Six power transistors on a robot joint's drive board shed their heat into the flat inner face of an aluminium cover, and this part fills the 0.6 mm gap between them while insulating 48 V. About the joint's axis, the transistors, each 3.3 mm square, stand in pairs at 16.2 mm radius and at 110, 150 and 190 degrees, 2.3 mm to either side of those lines. Soldered sleeves in 2.6 mm holes stand at 20.8 mm radius on the same lines, and a 2 mm light pipe at 15 mm radius and 75 degrees; the yearly need is 1,500.

A single pad over all six transistors is quicker to place than six small ones. It is an arc from 13.5 to 19 mm radius and from 93 to 207 degrees. The transistors' corners reach 18.3 mm radius and 94.8 to 205.2 degrees, so all of them are covered, and the sleeves' holes, which begin at 19.5 mm, stay free.

The sheet is 0.8 mm thick and is squeezed to 0.6 mm as the cover closes. That 25% takes up differences in height between the soldered transistors without a hard push on the board.

Filled silicone conducts heat, insulates and is soft enough for this. A steel-rule die cuts the outline from sheet in one stroke, and 1.5 mm corner radii suit the bent rule and keep the corners from lifting.

The model, in build123d:

```python
"""Thermal pad."""

import math
from build123d import *

PAD_R, PAD_ANGLES, PAD_T = (13.5, 19), (93, 207), 0.8


def polar(radius, angle):
    return radius * math.cos(math.radians(angle)), radius * math.sin(math.radians(angle))


def sector(inner, outer, start, end, corner):
    with BuildSketch() as sketch:
        with BuildLine():
            for radius in (inner, outer):
                CenterArc((0, 0), radius, start, end - start)
            for angle in (start, end):
                Line(polar(inner, angle), polar(outer, angle))
        make_face()
        fillet(sketch.vertices(), corner)
    return sketch.sketch


def pad_outline():
    return sector(*PAD_R, *PAD_ANGLES, 1.5)


with BuildPart() as pad:  # squeezed 0.2 between the transistors and the cover
    extrude(pad_outline(), PAD_T, dir=(0, 0, 1))

result = pad.part
```
